- Job: take the drive off a 6 mm coreless motor in a cheap hobby servo.
- Datum: the motor's front face, heights along the shaft in mm.
- Shaft Ø0.8, end at 3.5; knurl Ø0.86 from 1.9 to 3.3. The motor's nose, Ø2.2, ends at 0.5.
- Mate: 26-tooth wheel, module 0.2, 20°, profile shift -0.64, centre distance 3.45, teeth from 2.35 to 3.15. Ratio 26:9.
- The wheel is lowered from above. It must meet this pinion at least 1.5 before it is home, ahead of its other mesh.
- The motor goes in from below with the pinion fitted, and the pinion passes upward through a Ø2.7 hole.
- 17,000 rpm both ways, 0.8 mN m at stall, damp air, a trace of grease.
- 300,000 needed each year.

The ratio sets nine teeth, and at module 0.2 the pinion is only 2.3 mm over its tips, which passes the 2.7 mm hole. So few teeth would be undercut, so I shift the profile outward by 0.4 module. That also fits the 3.45 mm centre distance with the given wheel.

Plain nylon, moulded, runs quietly at 17,000 rpm and is ample for 0.8 mN m. The bore is 0.79 mm, so the 0.86 mm knurl bites into it, with 0.33 mm of material left under the tooth roots.

The bore is blind and 1.8 mm deep. Its closed end stops on the shaft's tip, which sets the height without a gauge. The pinion then runs from 1.7 to 4.0 mm above the motor, so the descending wheel finds it 1.65 mm before it is home. The tooth flanks are thinned for backlash, as nylon swells in damp air.

CAD program (CadQuery, mm):

```python
"""Motor pinion. Closed at the top, so that it is pressed home against the shaft's end.

z = 0 is the pinion's open lower end, 1.7 above the motor's front face.
DECK_UNDER (that face) and MOTOR_PINION_Z (this end) are heights from the servo's base.
"""

import math
import cadquery as cq

DECK_UNDER = 13.7
BREAK = 0.1
PRESS = 0.01
PRESSURE_ANGLE, ADDENDUM, ROOT_ROUND = 20, 0.9, 0.35  # degrees, modules
FAST = (1.25, 0.06)
MOTOR_PINION = (0.2, 9, 0.4, FAST)
MOTOR_PINION_Z, MOTOR_PINION_L = 15.4, 2.3
MOTOR_SHAFT_D = 0.8
MOTOR_SHAFT_L = 3.5


def polar(radius, angle):
    return radius * math.cos(math.radians(angle)), radius * math.sin(math.radians(angle))


def root_radius(gear):
    module, teeth, shift, (dedendum, _) = gear
    return module * (teeth / 2 + shift - dedendum)


def toothed(gear, turn):
    """An involute gear's outline, with the middle of one tooth at the angle turn."""
    module, teeth, shift, (_, backlash) = gear
    alpha = math.radians(PRESSURE_ANGLE)
    pitch_r = module * teeth / 2
    base_r, tip_r, root_r = pitch_r * math.cos(alpha), pitch_r + module * (shift + ADDENDUM), root_radius(gear)
    thickness = module * (math.pi / 2 + 2 * shift * math.tan(alpha)) - backlash / 2

    def half(radius):
        roll = math.acos(min(base_r / radius, 1))
        return math.degrees(thickness / (2 * pitch_r) + math.tan(alpha) - alpha - math.tan(roll) + roll)

    foot_r = min(root_r + module * ROOT_ROUND, base_r)
    middle_r = base_r + 0.4 * (tip_r - base_r)
    step = 360 / teeth
    outline = cq.Workplane("XY").moveTo(*polar(foot_r, turn - half(foot_r)))
    for k in range(teeth):
        at = turn + k * step
        if foot_r < base_r:
            outline = outline.lineTo(*polar(base_r, at - half(base_r)))
        outline = (
            outline
            .threePointArc(polar(middle_r, at - half(middle_r)), polar(tip_r, at - half(tip_r)))
            .threePointArc(polar(tip_r, at), polar(tip_r, at + half(tip_r)))
            .threePointArc(polar(middle_r, at + half(middle_r)), polar(base_r, at + half(base_r)))
        )
        if foot_r < base_r:
            outline = outline.lineTo(*polar(foot_r, at + half(foot_r)))
        outline = outline.threePointArc(polar(root_r, at + step / 2), polar(foot_r, at + step - half(foot_r)))
    return outline.close()


bore = (
    cq.Workplane("XY")
    .circle((MOTOR_SHAFT_D - PRESS) / 2)
    .extrude(DECK_UNDER + MOTOR_SHAFT_L - MOTOR_PINION_Z)
)

result = (
    toothed(MOTOR_PINION, 0)
    .extrude(MOTOR_PINION_L)
    .cut(bore)
    .faces("<Z")
    .edges()
    .filter(lambda e: e.IsClosed())  # the bore's rim
    .chamfer(BREAK)
)
```
